- Job: one of two levers of a spot welding gun. It holds one welding arm and the hinge of the actuator that closes the jaw.
- Datum: the pivot axis at mid-width, y toward the tips.
- Pivot: a 40 mm shaft that must turn with this lever, at up to 1,020 N m. The other lever's hub, 56 mm wide, turns between this lever's sides. The bracket's bushes outside are 91.4 mm apart.
- Arm: root 52 mm thick. 14 mm bolts at (−85, 50), (−120, 50) and (−120, −10), dowels of 8 mm at (−100, 22) and 6 mm at (−83, 19).
- Actuator hinge at (−195, −100): nose 83 mm wide, two pins with 36 mm pilots and 76 mm flanges, each held by four M6 screws on a 56 mm circle.
- Load: 3.5 kN at the tip, 300 mm out; 6.8 kN at the hinge, 21.6 kN peak.
- As light as possible; 300 a year.

Two side walls have to straddle a hub, an arm and an actuator, each of a different width. From solid that is a 25 kg block, mostly turned to chips. I sand-cast it in A356 round one core, with 1.5° draft, and have it heat treated.

Webs 13.5 mm thick run back from the pivot and step out to 14 mm walls, 86 mm apart inside, which clear the actuator's nose. The hinge ears are 34 mm deep to support the pin pilots, with a 14 mm blend at their root. The arm lugs are 36 mm thick each, milled 52 mm apart.

The neck beside the pivot is 90 mm high. At the rated tip force the pivot pulls with about 10 kN, nearly along the neck; only 2.1 kN of it acts across, 38 mm away. That gives about 7 MPa with the direct load, and about 21 MPa at peak thrust. The shaft's 1,020 N m also passes through the neck and loads it more: about 28 MPa in bending.

The pivot faces are milled 56.4 mm apart inside and 91 mm over the outside, for 0.2 mm of play a side. Two 8 mm cross holes, 37.5 mm each side of the middle, take pins through the shaft. A 16 mm hole goes through both webs.

CAD program (build123d, mm):

```python
"""Yoke lever."""

import math
from functools import cache
from build123d import *

DRAFT = 1.5
LUG_GAP, LUG_OUT = 26, 62                                   # half widths: the arm's seat, and over the lugs
LUG = [(120, -10, 21), (127, 61, 14), (79, 69, 6), (77, 48, 19)]
ARM_BOLT_D, ARM_BOLTS = 14, [(85, 50), (120, 50), (120, -10)]
ARM_DOWELS = {8: (100, 22), 6: (83, 19)}
YOKE_LUG_TOP = 72
SHAFT_D = 40
BUSH_FLANGE = 2
THRUST_PAD_D, SIDE_PLAY = 60, 0.2
HUB_OUT = 26
KNUCKLE_IN, KNUCKLE_OUT, KNUCKLE_TOP = HUB_OUT + BUSH_FLANGE + SIDE_PLAY, 45.5, 48
TRUNNION_AT = (-195, -100)
YOKE_WEB_IN, YOKE_WEB_OUT = 31, 44.5
YOKE_WEB = [(0, 0, 42), (-38, 76, -32), (-82, 54, 6), (-124, 56, 10), (-128, -6, 6), (-165, -30, -20), (-140, -74, 10), (-92, -68, 14), (-38, -82, -36)]
YOKE_BRIDGE = [(-44, 29, 7), (-82, -28, 11), (-52, -6, 6), (0, 0, -45)]
YOKE_WALL_IN, YOKE_WALL_OUT, EAR_OUT = 43, 57, 77
YOKE_WALL = [(-162, -106, 26), (-138, -40, 10), (-132, 20, 10), (-152, 14, 16), (-226, -14, -55), (-186, -90, 10)]
YOKE_EAR = [(*TRUNNION_AT, 41), (-164, -36, 5), (-178, -36, 5)]
EAR_BLEND, CAST_BLEND, CAST_RIM = 14, 5, 3
LOCK_HOLE_AT, LOCK_HOLE_D = (-92, -62), 16
SHAFT_PIN_D = 8
SHAFT_PIN_Z = 37.5
CAP_SCREW_R = 28
CAP_SCREW_TURN = 25
CAP_PILOT_D = 36
CAP_RELIEF = (37, 12)
PITCH = {3: 0.5, 4: 0.7, 5: 0.8, 6: 1, 8: 1.25, 10: 1.5, 12: 1.75}
CORE = {3: 2.5, 4: 3.3, 5: 4.2, 6: 5, 8: 6.8, 10: 8.5, 12: 10.2}
LEAD_IN = 0.6
DOWN = (Align.CENTER, Align.CENTER, Align.MAX)
FLIP = Rot(180, 0, 0)


def polar(radius, *angles):
    return [(radius * math.cos(math.radians(a)), radius * math.sin(math.radians(a))) for a in angles]


def facing(origin, normal, x_dir=None):
    return Location(Plane(origin=origin, z_dir=normal, x_dir=x_dir) if x_dir else Plane(origin=origin, z_dir=normal))


def outline(circles):
    """A face whose edge runs anticlockwise round circles (x, y, radius), joined by their tangents; a negative radius is a hollow."""
    normals = []
    for (x0, y0, r0), (x1, y1, r1) in zip(circles, circles[1:] + circles[:1]):
        normals.append(math.atan2(y1 - y0, x1 - x0) - math.acos((r0 - r1) / math.hypot(x1 - x0, y1 - y0)))

    def on(circle, angle):
        return circle[0] + circle[2] * math.cos(angle), circle[1] + circle[2] * math.sin(angle)

    with BuildSketch(mode=Mode.PRIVATE) as sketch:
        with BuildLine():
            for k, circle in enumerate(circles):
                turn = math.copysign(1, circle[2])
                sweep = turn * (turn * (normals[k] - normals[k - 1]) % math.tau)
                ThreePointArc(*(on(circle, normals[k - 1] + sweep * part) for part in (0, 0.5, 1)))
                Line(on(circle, normals[k]), on(circles[(k + 1) % len(circles)], normals[k]))
        make_face()
    return sketch.sketch


def mirrored(circles):
    return [(-x, y, r) for x, y, r in reversed(circles)]


def rounded(corners, *plane):
    """A polygon of corners (x, y) or (x, y, radius)."""
    with BuildSketch(*plane, mode=Mode.PRIVATE) as sketch:
        points = [corner[:2] for corner in corners]
        area = sum(a[0] * b[1] - a[1] * b[0] for a, b in zip(points, points[1:] + points[:1]))
        Polygon(*(points if area > 0 else points[::-1]), align=None)
        for x, y, radius in [corner for corner in corners if len(corner) == 3]:
            fillet(sketch.vertices().sort_by_distance((x, y, 0))[0], radius)
    return sketch.sketch


def drafted(circles, z0, z1, rim=0, mode=Mode.ADD):
    """A cast boss from z0 to z1, with the foundry's draft, and rounded at its rim if it stays as cast."""
    with BuildPart(mode=Mode.PRIVATE) as boss:
        extrude(Pos(0, 0, z0) * outline(circles), z1 - z0, taper=DRAFT)
        if rim:
            fillet(boss.edges().group_by(Axis.Z)[-1], rim)
    add(boss.part, mode=mode)


def block(xs, ys, zs, mode=Mode.ADD):
    with Locations((min(xs), min(ys), min(zs))):
        Box(abs(xs[1] - xs[0]), abs(ys[1] - ys[0]), abs(zs[1] - zs[0]), align=Align.MIN, mode=mode)


def hole(d, depth):
    Cylinder(d / 2, depth, align=DOWN, mode=Mode.SUBTRACT)


def lead_in(d, size=LEAD_IN):
    Cone(d / 2 - size, d / 2 + size, 2 * size, align=DOWN, mode=Mode.SUBTRACT)


def seat(d, depth):
    hole(d, depth)
    lead_in(d)


def tapped(d, depth):
    """A blind tapped hole: the thread at its major diameter, and the tap drill three pitches deeper."""
    hole(d, depth)
    hole(CORE[d], depth + 3 * PITCH[d])


def turned(profile, mode=Mode.ADD):
    """Revolves a profile of (diameter, z) about the z axis of the current location."""
    with BuildPart(mode=Mode.PRIVATE) as body:
        revolve(rounded([(d / 2, z) for d, z in profile], Plane.XZ), Axis.Z)
    add(body.part, mode=mode)


def pad(d, root, face, stock):
    """A round pad that rises at 45 degrees from a cast face at z = root to its machined face."""
    rise = math.copysign(1, face - root)
    foot = d + 2 * abs(face - root)
    turned([(0, root - rise), (foot + 2, root - rise), (d, face), *[(d - 0.1 * stock, face + rise * stock)] * bool(stock), (0, face + rise * stock)])


def lug_holes(hand):
    for turn in (1, -1):
        with Locations(*[facing((hand * x, y, turn * LUG_OUT), (0, 0, turn)) for x, y in ARM_BOLTS]):
            seat(ARM_BOLT_D, LUG_OUT - LUG_GAP)
        for d, (x, y) in ARM_DOWELS.items():
            with Locations(facing((hand * x, y, turn * LUG_OUT), (0, 0, turn))):
                hole(d, LUG_OUT - LUG_GAP)


def both_sides(x, y, z):
    return [Pos(x, y, z), Pos(x, y, -z) * FLIP]


def blend(boss, z0, z1, base, z, radius=CAST_BLEND):
    """The fillet round a boss that runs from z0 to z1, where it rises from the face of base at z."""
    rise = math.copysign(radius + 1, z1 - z)
    with BuildPart(mode=Mode.PRIVATE) as root:
        block((-300, 300), (-300, 300), (z, z - rise / 4))
        drafted(boss, *sorted((z0, z1)))
        fillet([edge for face in root.faces().filter_by(Plane.XY) if abs(face.center().Z - z) < 0.01 for wire in face.inner_wires() for edge in wire.edges()],
               radius)
        extrude(Pos(0, 0, z - rise / 8) * outline([(x, y, r - CAST_RIM - 1.2) for x, y, r in base]), 1.125 * rise, taper=DRAFT, mode=Mode.INTERSECT)
    add(root.part)


@cache
def yoke_casting(stock=0):
    lug = mirrored(LUG)
    with BuildPart() as casting:
        drafted(YOKE_WALL, YOKE_WALL_IN, YOKE_WALL_OUT, CAST_RIM)
        drafted(YOKE_EAR, YOKE_WALL_IN, EAR_OUT + stock)
        drafted(lug, LUG_GAP, LUG_OUT + stock)
        drafted(YOKE_WEB, YOKE_WEB_IN, YOKE_WEB_OUT, CAST_RIM)
        drafted(YOKE_BRIDGE, 0, YOKE_WEB_IN + 1)
        blend(YOKE_EAR, YOKE_WALL_IN, EAR_OUT, YOKE_WALL, YOKE_WALL_OUT, EAR_BLEND)
        blend(YOKE_WALL, YOKE_WALL_IN, YOKE_WALL_OUT, YOKE_WEB, YOKE_WEB_OUT)
        blend(lug, LUG_GAP, LUG_OUT, YOKE_WEB, YOKE_WEB_OUT)
        blend(YOKE_BRIDGE, YOKE_WEB_IN + 1, 0, YOKE_WEB, YOKE_WEB_IN)
        pad(THRUST_PAD_D, YOKE_WEB_IN, KNUCKLE_IN, stock)
        pad(THRUST_PAD_D, YOKE_WEB_OUT, KNUCKLE_OUT, stock)
        if stock:
            extrude(Pos(0, 0, LUG_GAP) * outline(lug), -stock)
        mirror(about=Plane.XY)
    return casting.part


def shaft_pin_places(*heights):
    return [facing((0, y, z), (0, y, 0)) for y in heights for z in (-SHAFT_PIN_Z, SHAFT_PIN_Z)]


CAP_SCREW_SPOTS = polar(CAP_SCREW_R, *range(CAP_SCREW_TURN, 360, 90))
CAP_SCREW_PLACES = [place for x, y in CAP_SCREW_SPOTS for place in both_sides(TRUNNION_AT[0] + x, TRUNNION_AT[1] + y, EAR_OUT)]

with BuildPart() as lever:
    add(yoke_casting())
    lug_holes(-1)
    with Locations(*both_sides(0, 0, KNUCKLE_OUT)):
        seat(SHAFT_D, KNUCKLE_OUT)
    with Locations(*both_sides(*LOCK_HOLE_AT, YOKE_WEB_OUT)):
        hole(LOCK_HOLE_D, YOKE_WEB_OUT)
    with Locations(*both_sides(*TRUNNION_AT, EAR_OUT)):
        hole(CAP_PILOT_D, EAR_OUT - YOKE_WALL_IN)
        seat(*CAP_RELIEF)
    with Locations(*CAP_SCREW_PLACES):
        tapped(6, 16)
    with Locations(*shaft_pin_places(KNUCKLE_TOP, -KNUCKLE_TOP)):
        hole(SHAFT_PIN_D, KNUCKLE_TOP)
    block((-150, -60), (YOKE_LUG_TOP, 90), (-LUG_OUT, LUG_OUT), Mode.SUBTRACT)

result = lever.part
```
